Grippers bolt to the end of a robot arm through this part, on a face to ISO 9409-1-50-4-M6: Ø63 boss, Ø31.5 recess, four M6 on Ø50 at 45° and two 6 mm pin holes on the same circle at 0° and 270°, the camera being at 0° and angles running clockwise as one looks at the face. The arm's Ø86.8 end lies 18 mm behind that face and offers four M3 threads on Ø74, starting at 30°, each under a Ø8 seat 2 mm deep, cut into a boss only 7 mm wide, so that the seat is open toward the axis and its wall ends 61° either side of straight outward; a soft light ring, Ø82 to Ø86.4 and 5.7 mm high, must be squeezed to 5 mm between but can't carry load, and cable loops near the axis reach 2 mm forward of the ring. It passes on 54 N·m and an 80 N payload, is earthed through its screwed joint to the arm, gets splashed, and 500 are made a year.

The load has to get past a soft ring, so the flange stands on four posts of its own, Ø7.88 and 7 mm long, which enter the seats by 2 mm. They set the ring's squeeze and carry the torque: 54 / (4 × 0.037) = 365 N each, or 385 N with a quarter of the payload. At the end of the seat's wall a post presses with 385 / sin 61° = 440 N. Bent over the 5 mm gap, a post drilled for its M3 screw then sees 440 × 5 / 46 = 48 MPa, well below the 240 at which 6061-T6 yields.

It is turned from 6061 bar; the posts and holes are milled, and the part is anodised against splash and wear, with the post ends, counterbores, bores and threads masked, so that it is earthed where it is screwed on.

Behind the 7 mm boss a disc 6 mm thick reaches out to Ø86.4, over the light ring. Its rim is rounded by 3.5 mm, and a 2 mm blend joins the boss.

The back is hollowed Ø40 × 4.5 mm for the cable loops, leaving 2.5 mm behind the tool's recess. The M6 threads lie outside that hollow and are 8.5 mm deep. The M3 heads sink into 3 mm counterbores. Their holes lead in past the light ring, and under bare heads splash would creep inside, so each head is bedded in neutral-cure silicone when the flange is fitted, and tightened while that is wet, so that it still clamps metal on metal. The posts' ends are kept clear of it, as they earth the part. Whoever takes the flange off cleans the heads and beds them afresh.

The part in CadQuery (millimetres):

```python
"""Tool flange. The origin lies on its axis, 131 mm behind the tool's face: that face is at z = -131 and looks toward -z, the arm's end is at z = -113, and x points to the camera."""

from math import cos, radians, sin
import cadquery as cq

TOOL = 131
PITCH = {2: 0.4, 2.5: 0.45, 3: 0.5, 4: 0.7, 5: 0.8, 6: 1}
CLEAR = {2: 2.4, 2.5: 2.9, 3: 3.4, 4: 4.5, 5: 5.5}
LEAD_IN = 0.5
PILOT_FIT = 0.06
SHELL_END = -113
LIGHT_END = -118
FLANGE_BACK = -124
FLANGE_R, FLANGE_CIRCLE, FLANGE_START, FLANGE_EDGE, FLANGE_BLEND = 43 + 0.2, 37, 30, 3.5, 2
POST_D = 8
POST_SEAT = 2


def polar(r, angle):
    return r * cos(radians(angle)), r * sin(radians(angle))


def circle_of(r, count, start=0):
    return [polar(r, start + 360 * k / count) for k in range(count)]


def level(z):
    return cq.Workplane("XY", origin=(0, 0, z))


def drill(body, points, z, d, depth):
    return body.copyWorkplane(level(z)).pushPoints(points).circle(d / 2).cutBlind(depth)


def tap(body, points, z, d, depth):
    body = drill(body, points, z, d, depth)
    return drill(body, points, z, d - PITCH[d], depth + 2 * PITCH[d])


ISO_BOSS, ISO_RECESS, ISO_CIRCLE, ISO_PINS = 31.5, 15.75, 25, (0, 270)  # ISO 9409-1-50-4-M6
FLANGE_PROFILE = [(0, 6 - TOOL), (ISO_RECESS, 6 - TOOL), (ISO_RECESS, LEAD_IN - TOOL), (ISO_RECESS + LEAD_IN, -TOOL), (ISO_BOSS - LEAD_IN, -TOOL), (ISO_BOSS, LEAD_IN - TOOL),
                  (ISO_BOSS, FLANGE_BACK), (FLANGE_R, FLANGE_BACK), (FLANGE_R, LIGHT_END),
                  (20, LIGHT_END), (20, LIGHT_END - 4.5), (0, LIGHT_END - 4.5)]  # the back is hollow

flange = cq.Workplane("XZ").polyline(FLANGE_PROFILE).close().revolve(360, (0, 0, 0), (0, 1, 0))
for r, blend in ((ISO_BOSS, FLANGE_BLEND), (FLANGE_R, FLANGE_EDGE)):
    flange = (
        flange.edges("%CIRCLE")
        .filter(lambda e: abs(e.radius() - r) < 0.01 and abs(e.Center().z - FLANGE_BACK) < 0.01)
        .fillet(blend)
    )

screws = circle_of(FLANGE_CIRCLE, 4, FLANGE_START)
posts = level(LIGHT_END).pushPoints(screws).circle(POST_D / 2 - PILOT_FIT).extrude(SHELL_END + POST_SEAT - LIGHT_END)
flange = flange.union(posts)  # posts take the tool's load past the light ring

flange = tap(flange, circle_of(ISO_CIRCLE, 4, 45), -TOOL, 6, 8.5)

pins = [polar(ISO_CIRCLE, angle) for angle in ISO_PINS]
flange = drill(flange, pins, -TOOL, 6, 7)
flange = drill(flange, pins, -TOOL, 5.8, 8)

flange = drill(flange, screws, FLANGE_BACK, 6.5, 3)  # the heads are bedded in silicone against splash
flange = drill(flange, screws, FLANGE_BACK, CLEAR[3], SHELL_END + POST_SEAT - FLANGE_BACK)

result = flange
```
